- Beam that hangs a wafer cassette from its hoist flange. Datum: centre of the underside.
- Ends: side plates 367 mm apart. M4 screws enter 8.4 mm at y ±22; 4 mm pins at y ±36 must stand out 6 mm; all at z 5.5.
- Top: the flange's neck, 104 mm square, seats at z 11. Its M5 threads are on an 80 × 80 mm grid.
- Underside: a flat cover lies against it, held by M3 screws at x ±150, y ±30, so nothing may project.
- Front: a tag holder with two 3 mm pegs at x ±161.5, z 5.5, entering 5 mm.
- Proof load: 390 N upward at the flange.
- Washed in water, which must drain to the rear.
- Mass up to 1.0 kg; 300 needed yearly.

A solid aluminium bar, 367 × 116 × 11 mm, would weigh 1.26 kg. I mill it from 15 mm 6061-T6 plate and pocket it 9 mm deep on either side of the neck, with a 7 mm rib between pockets, which brings it to about 0.83 kg. The middle stays solid, as the M5 heads sink 5.5 mm into it from below and leave the underside flat.

The weakest section is at the edge of the neck. There 195 N × 131.5 mm = 25.6 N·m acts on a 2 mm floor and two 10 mm walls, with a modulus of about 570 mm³. That gives 45 MPa, against a yield near 275 MPa.

The ends keep full-height bosses round the threads and pressed pins, with a 26 mm channel between them. Pocket corners have a 5.5 mm radius for the cutter. Four grooves in the underside, 3 mm deep, break through the 2 mm pocket floors and let water out at the rear.

CAD program (FreeCAD, mm):

```python
"""Cross frame."""

import FreeCAD as App
import Part
from FreeCAD import Vector

SPAN = 367
SIDE_H = 161
COVER_T = 5
COVER_Z = 145
CROSS_Z = COVER_Z + COVER_T
CROSS_W, CROSS_T, CROSS_WALL = 116, SIDE_H - CROSS_Z, 10
POCKET_X, RIB_X, RIB_W, BOSS_X, CHANNEL_W, POCKET_R = 52, 104, 7, 138, 26, 5.5
POCKET_SPANS = ((POCKET_X, RIB_X), (RIB_X + RIB_W, BOSS_X))
POCKET_DEPTH = 9
DRAIN_W, DRAIN_L, DRAIN_DEPTH = 6, 20, 3
DRAIN_X = [hand * sum(span) / 2 for hand in (-1, 1) for span in POCKET_SPANS]
END_NOTCH_Y, END_NOTCH_D = 46, 6
TAG_X, TAG_D, TAG_DEPTH = 161.5, 3, 6  # two holes for the pegs of the fab's own tag holder
CROSS_SCREW_Y, DOWEL_Y = (-22, 22), (-36, 36)
COVER_SCREW_GRID = (300, 60)
FLANGE_SCREW_GRID = (80, 80)
CLEARANCE = {3: 3.4, 4: 4.5, 5: 5.5}
COUNTERBORE = {3: (6, 3.3), 4: (8, 4.4), 5: (10, 5.5)}
TAP_DRILL = {3: 2.5, 4: 3.3, 5: 4.2}
BLIND_THREAD = {3: (7, 8.5), 4: (10, 12.5), 5: (12.5, 15)}  # tapped, drilled
DOWEL = {3: (6, 4), 4: (10, 6)}  # length pressed in, to the end of its hole, and length that stands out
DOWEL_GRIP = 0.02
DOWEL_CHAMFER = 0.3
REAMER_STOCK = 0.2
ORIGIN = Vector(0, 0, 0)
X_AXIS, Y_AXIS, DOWN = Vector(1, 0, 0), Vector(0, 1, 0), Vector(0, 0, -1)


def corners(grid):
    return [(sx * grid[0] / 2, sy * grid[1] / 2) for sx, sy in ((-1, -1), (1, -1), (1, 1), (-1, 1))]


def stepped_hole(finished_d, finished, drill_d, drilled):
    """The room of a blind hole that is drilled deeper than it is tapped or reamed, from z = 0 down."""
    hole = Part.makeCylinder(finished_d / 2, finished, ORIGIN, DOWN)
    return hole.fuse(Part.makeCylinder(drill_d / 2, drilled, ORIGIN, DOWN)).removeSplitter()


def blind_thread(size):
    tapped, drilled = BLIND_THREAD[size]
    return stepped_hole(size, tapped, TAP_DRILL[size], drilled)


def dowel_hole(size, fit, depth, drilled_on=0):
    """The room of a reamed hole with a chamfered mouth."""
    bore = stepped_hole(size + fit, depth, size - REAMER_STOCK, depth + drilled_on)
    mouth = Part.makeCone(size / 2 + DOWEL_CHAMFER, size / 2 - DOWEL_CHAMFER, 2 * DOWEL_CHAMFER, ORIGIN, DOWN)
    return bore.fuse(mouth).removeSplitter()


def cap_seat(size):
    """Clearance radius, counterbore radius and counterbore depth."""
    return CLEARANCE[size] / 2, COUNTERBORE[size][0] / 2, COUNTERBORE[size][1]


def both_ends(shape):
    return [shape, shape.mirror(ORIGIN, X_AXIS)]


def cross_pockets():
    """A pocket on either side of each rib."""
    pockets = []
    width = CROSS_W - 2 * CROSS_WALL
    for start, end in POCKET_SPANS:
        pocket = Part.makeBox(end - start, width, POCKET_DEPTH, Vector(start, -width / 2, CROSS_T - POCKET_DEPTH))
        upright = [e for e in pocket.Edges if e.BoundBox.ZLength > POCKET_DEPTH / 2]
        pockets += both_ends(pocket.makeFillet(POCKET_R, upright))
    return pockets


def drain(x):
    """A slot with a round inner end, open at the side of the cross."""
    r = DRAIN_W / 2
    mouth_y, inner_y = CROSS_W / 2, CROSS_W / 2 - DRAIN_L
    a, b = Vector(x - r, mouth_y, 0), Vector(x - r, inner_y + r, 0)
    c, d = Vector(x + r, inner_y + r, 0), Vector(x + r, mouth_y, 0)
    outline = Part.Wire([
        Part.LineSegment(a, b).toShape(),
        Part.Arc(b, Vector(x, inner_y, 0), c).toShape(),
        Part.LineSegment(c, d).toShape(),
        Part.LineSegment(d, a).toShape(),
    ])
    return Part.Face(outline).extrude(Vector(0, 0, DRAIN_DEPTH))


def placed(shape, position, rotation):
    return shape.transformed(App.Placement(position, rotation).toMatrix())


m3, m4 = blind_thread(3), blind_thread(4)
press_fit = dowel_hole(4, -DOWEL_GRIP, DOWEL[4][0])

cross = Part.makeBox(SPAN, CROSS_W, CROSS_T, Vector(-SPAN / 2, -CROSS_W / 2, 0))
notches = []
for y in (-END_NOTCH_Y, END_NOTCH_Y):
    notches += both_ends(Part.makeCylinder(END_NOTCH_D / 2, CROSS_T, Vector(SPAN / 2, y, 0)))
cross = cross.cut(notches)

channel = Part.makeBox(
    SPAN / 2 - BOSS_X, CHANNEL_W, POCKET_DEPTH, Vector(BOSS_X, -CHANNEL_W / 2, CROSS_T - POCKET_DEPTH)
)
cross = cross.cut(cross_pockets()).cut(both_ends(channel)).removeSplitter()

# ends: screws and dowels of the side plates
holes = []
for hand in (-1, 1):
    inward = App.Rotation(Y_AXIS, hand * 90)
    for y in CROSS_SCREW_Y:
        holes.append(placed(m4, Vector(hand * SPAN / 2, y, CROSS_T / 2), inward))
    for y in DOWEL_Y:
        holes.append(placed(press_fit, Vector(hand * SPAN / 2, y, CROSS_T / 2), inward))
for x in (-TAG_X, TAG_X):
    holes.append(Part.makeCylinder(TAG_D / 2, TAG_DEPTH, Vector(x, -CROSS_W / 2, CROSS_T / 2), Y_AXIS))
cross = cross.cut(holes)

# underside: drains, and screws of flange and cover
cross = cross.cut([drain(x) for x in DRAIN_X])
clearance_r, counterbore_r, counterbore_depth = cap_seat(5)
flange_corners = [Vector(x, y, 0) for x, y in corners(FLANGE_SCREW_GRID)]
cross = cross.cut([Part.makeCylinder(clearance_r, CROSS_T, p) for p in flange_corners])
cross = cross.cut([Part.makeCylinder(counterbore_r, counterbore_depth, p) for p in flange_corners])
upward = App.Rotation(X_AXIS, 180)
cross = cross.cut([placed(m3, Vector(x, y, 0), upward) for x, y in corners(COVER_SCREW_GRID)])

result = cross.removeSplitter()
Part.show(result)
```
